Job: spread two rollers so that a gripper's jaws shut. The part sits on the rod of a small air cylinder and moves down its axis.

Measured down from the cylinder's lower face:
- the rod ends in a shoulder at 2 mm when retracted, with 6 mm of M5 thread beyond it. The stroke is 15;
- the rollers, hardened, 8 across and 4 wide, start with their centres at 27, and 6.3 to either side of the axis. Each must move out by 4 mm over the stroke. A spring keeps them against the part;
- a 15 mm bore surrounds the axis down to 34. Below that the room is a slot 10.4 wide, open at the bottom, in which the jaws swing.

The cylinder pushes with up to 160 N, four times a minute, round the clock. The part must return freely, and must be easy to tighten on the rod. One per gripper, 600 a year.

Moving 4 mm out over a stroke of 15 asks for a slope of 4 / 15, or 15° to the axis. That also multiplies the force: each roller is pressed with 160 / (2 × sin 15°) = 310 N. The slope is steep enough for rolling contact to let go again.

Roller and cone curve in crossed directions, so they touch almost at a point, at thousands of MPa. Only fully hard steel lasts there. The part is 100Cr6: turned, hardened, and ground where the rollers run.

It is 14 across, which passes the 15 mm bore, and 27 long. At full stroke its tip stands at 44, in the slot below the bore. It is 8.6 across where it enters there, so it clears the slot's 10.4. The tapered part is 20 long, so the rollers' track stays on it with a few millimetres left at each end.

The M5 thread, 8 deep, starts in the straight neck above. Two flats, 12 across and 5 long, take a spanner. They lie above the rollers' reach.

The model, in CadQuery:

```python
"""Cone. Two spanner flats on the neck, above the rollers' reach. Origin on top, at the rod's shoulder: 2 below the cylinder's face when retracted"""

from math import radians, tan
import cadquery as cq

CONE_D = 14
CONE_NECK = 7
CONE_LENGTH = 27
CONE_ANGLE = 15
CONE_FLATS = (12, 5)  # across, long
PITCH = {3: 0.5, 4: 0.7, 5: 0.8, 6: 1, 8: 1.25, 10: 1.5, 12: 1.75}


def tapped(body, size, depth):
    """Blind threads, with the tap drill three pitches deeper."""
    drill = round(size - PITCH[size], 1)
    return (
        body.faces(">Z").workplane(origin=(0, 0, 0)).hole(size, depth)
        .faces(">Z").workplane(origin=(0, 0, 0)).hole(drill, depth + 3 * PITCH[size])
    )


def lean(depth, angle):
    return depth * tan(radians(angle))


# (diameter, z)
CONE_PROFILE = [(0, -CONE_LENGTH), (CONE_D - 2 * lean(CONE_LENGTH - CONE_NECK, CONE_ANGLE), -CONE_LENGTH), (CONE_D, -CONE_NECK), (CONE_D, -0.5), (CONE_D - 1, 0), (0, 0)]

across, length = CONE_FLATS
cone = (
    cq.Workplane("XZ")
    .polyline([(d / 2, z) for d, z in CONE_PROFILE])
    .close()
    .revolve(360, (0, 0, 0), (0, 1, 0))
)
flats = (
    cq.Workplane("XY")
    .pushPoints([(side * (across / 2 + CONE_D / 2), 0) for side in (-1, 1)])
    .rect(CONE_D, 2 * CONE_D)
    .extrude(-length)
)
cone = tapped(cone.cut(flats), 5, 8)

result = cone
```
